- Keeps a small 24 V control board dry behind a washbasin, where a joint may leak one day.
- Datum: the middle of its back, on a steel plate.
- Mounting: two M5 studs, 33 mm above and below the datum, 12 mm proud, each with a 12 mm sealing washer and a nut inside.
- Board: 72 × 52 × 1.6 mm, four 2.9 mm screws on a 52 × 42 mm pattern, whose middle lies 5 mm left of the board's, terminals on its right edge.
- Wires: ten, through an M16 gland on the right. Its locknut inside is 22 mm across flats and 5 mm thick.
- Lid: flat sheet on a soft foam gasket 2 mm thick, taken off for service.
- Room on the plate: 150 mm wide and 92 mm high, gland not counted.
- Must not feed a fire.
- 1,000 a year.

Every hole is a way in for water, so the lid's screws stand outside the seal, in lugs 60.5 mm left and right of the middle. Four stops rise 1.3 mm above the rim. The lid lands on them and the rim presses 0.7 mm into the 2 mm gasket, however hard the screws are driven.

Inside, the board sits 14 mm left of the middle, which leaves over 30 mm at the right for the gland's locknut and the bending wires. The nut, 25 mm over its corners, also sets the depth of 35 mm. The board stands on posts at 11 mm, clear of the floor. Between its edges and the case's upper and lower walls there is just room for the 12 mm sealing washers, which makes the case 86 mm high on the wall.

It is injection moulded in flame-retardant ABS with 2.5 mm walls and 1° of draft, parted at the rim. Gland and stud holes are drilled in a jig, which saves a side core for the gland.

The part in CadQuery (millimetres):

```python
"""Timer case, from the middle of its back: y points up the plate, z toward the lid."""

from math import cos, radians, sin, tan
import cadquery as cq

DRAFT = 1  # degrees; the case's walls lean outward toward the rim
CASE_L, CASE_W, CASE_H, CASE_WALL, CASE_STUD_Y = 112, 86, 35, 2.5, 33
LUG_X = 60.5
LUG_D = 7.5
LID_STOP_H = 1.3
LID_STOP_D = 5.5
LID_SCREWS = [(x, y) for x in (-LUG_X, LUG_X) for y in (-30, 30)]
BOARD_X = -14
BOARD_Z = 11
BOARD_SCREWS = [(x, y) for x in (-31, 21) for y in (-21, 21)]
GLAND_Z = 18.5
STUD_HOLE = 6
GLAND_HOLE = 16.2
GLAND = cq.Plane(
    origin=(CASE_L / 2 + GLAND_Z * sin(radians(DRAFT)), 0, GLAND_Z * cos(radians(DRAFT))),
    xDir=(0, 1, 0),
    normal=(cos(radians(DRAFT)), 0, -sin(radians(DRAFT))),
)


def rounded(length, width, radius):
    return cq.Sketch().rect(length, width).vertices().fillet(radius)


def tapered(places, d, z0, z1, draft=DRAFT / 2):
    """Moulded bosses or core pins: d across at z0, narrowing toward z1."""
    height = abs(z1 - z0)
    end = d / 2 - height * tan(radians(draft))
    pin = cq.Solid.makeCone(d / 2, end, height, cq.Vector(0, 0, z0), cq.Vector(0, 0, z1 - z0))
    return cq.Workplane("XY").pushPoints(places).eachpoint(lambda loc: pin.moved(loc), True)


case = cq.Workplane("XY").placeSketch(rounded(CASE_L, CASE_W, 6)).extrude(CASE_H, taper=-DRAFT)

lugs = (
    cq.Workplane("XY", origin=(0, 0, CASE_H))
    .workplane(invert=True)
    .pushPoints([(0, y) for _, y in LID_SCREWS[:2]])
    .slot2D(2 * LUG_X + LUG_D, LUG_D)
    .extrude(CASE_H, taper=DRAFT / 2)
)
cavity = (
    cq.Workplane("XY", origin=(0, 0, CASE_WALL))
    .placeSketch(rounded(CASE_L - 2 * CASE_WALL, CASE_W - 2 * CASE_WALL, 6 - CASE_WALL))
    .extrude(CASE_H, taper=-DRAFT)
)
case = case.union(lugs).cut(cavity)

for places, d, foot, top, depth in (
    (LID_SCREWS, LID_STOP_D, CASE_H, CASE_H + LID_STOP_H, 11),
    ([(BOARD_X + x, y) for x, y in BOARD_SCREWS], 7, CASE_WALL, BOARD_Z, 9),
):
    case = case.union(tapered(places, d, foot, top)).cut(tapered(places, 2.3, top, top - depth))
case = case.cut(tapered(LID_SCREWS, 4, 0, CASE_H - 12))

gland_hole = (
    cq.Workplane(GLAND)
    .workplane(offset=-CASE_WALL - 1)
    .circle(GLAND_HOLE / 2)
    .extrude(CASE_WALL + 2)
)
stud_holes = (
    cq.Workplane("XY")
    .pushPoints([(0, -CASE_STUD_Y), (0, CASE_STUD_Y)])
    .circle(STUD_HOLE / 2)
    .extrude(CASE_H)
)

result = case.cut(gland_hole).cut(stud_holes)
```
